- A blade lift consists of an upright plate, 6.35 thick, with a level shelf welded to it. This rib braces the corner between them. Two are used on each lift, 24 a year.
- Datum: the corner where the plate's face meets the shelf's top.
- The shelf reaches 118.6 out from the plate.
- A screw drive pushes on the shelf 58.6 out, midway between the two ribs. They stand 70 to either side of it.
- Blade mounts begin 16 beyond each rib's centre plane.
- The shelf's own weld runs along the corner and must be cleared.
- Worst load: 3,900 N on the shelf, when the drive pushes the plate onto its stops. Half goes to each rib.
- Moves up and down at every cut; washed daily.

The push on the shelf tries to fold the corner, with 1,950 × 58.6 = 114 N m at each rib. A thin plate joined only along one weld line would bend there, so the rib spreads that moment over 80 mm of the plate's height.

It is a triangle, laser-cut from 6.35 mm 304 stainless and welded along both legs. The level leg ends 110.6 mm out, 8 mm short of the shelf's edge. Both tips are left 6 mm blunt, because a sharp point would burn away in welding. The heel is cut off by 8 mm to clear the weld in the corner.

That leaves 72 mm of root on the plate. The bending stress there is 114,000/(6.35 × 72²/6) = 21 MPa. At 6.35 mm thick, the rib keeps about 13 mm from the blade mounts.

The model, in CadQuery:

```python
"""Shelf rib."""

import cadquery as cq

PLATE = 6.35
LIFT_Y = -100
LIFT_BACK = LIFT_Y + PLATE
SHELF_BACK = 25
RIB_H = 80

run = SHELF_BACK - LIFT_BACK - 8
rise = RIB_H

rib = (
    cq.Workplane("XY")
    .polyline([(8, 0), (run, 0), (run, 6), (6, rise), (0, rise), (0, 8)])
    .close()
    .extrude(PLATE)
)

result = rib
```
